- The axle on which a small front roller of a floor robot turns.
- Fork: ABS, with two seats in line, each 2.95 mm in diameter. They begin 9.2 mm from the middle and break out of the fork's sides at 16.4 mm. Nothing may stand out beyond the sides.
- Roller: PA6, 17.6 mm wide. Its bore is narrowest in the middle, 3.24 mm, so the load comes there.
- Load: 27 N at worst, with slow turning.
- It must neither turn nor creep out of the fork.
- Wet floors, grit and hair.
- 150,000 a year.

With 27 N in the middle of an 18.4 mm span, the bending moment is 27 × 18.4/4 = 124 N mm. A 2.9 mm steel pin sees 124/2.39 = 52 MPa, far below its yield, and the roller with its 3.24 mm bore still turns freely on it.

It is cut from 2.9 mm wire of C10C steel and chamfered in a header. No head is needed, because the seats grip the pin. A length of 28 mm gives 4.8 mm of hold at each end and leaves both ends about 2.4 mm inside the fork's sides.

Both ends are knurled where the fork grips them. Rolling the knurl raises the wire there by about 0.05 mm a side, to 3.005 mm, and its crests bite in their 2.95 mm seats, which stops turning and creep. The roller's bore clears the knurl as the axle goes in. Chamfers of 0.3 mm lead the pin in. Zinc plating protects it from wet floors.

The part in OpenSCAD (millimetres):

```openscad
// Caster axle. Z runs along it from one end, so its middle is at Z = 14.
//
// It is drawn plain, at the diameter over the knurls; between the knurled ends the wire stays 2.9 mm.

$fn = 96;

KNURLED_D = 3.005;
CASTER_AXLE_L = 28;

function pin_profile(d, length) = [
    [0, 0],
    [d / 2 - 0.3, 0],
    [d / 2, 0.3],
    [d / 2, length - 0.3],
    [d / 2 - 0.3, length],
    [0, length]
];

module axle() {
    rotate_extrude()
        polygon(pin_profile(KNURLED_D, CASTER_AXLE_L));
}

axle();
```
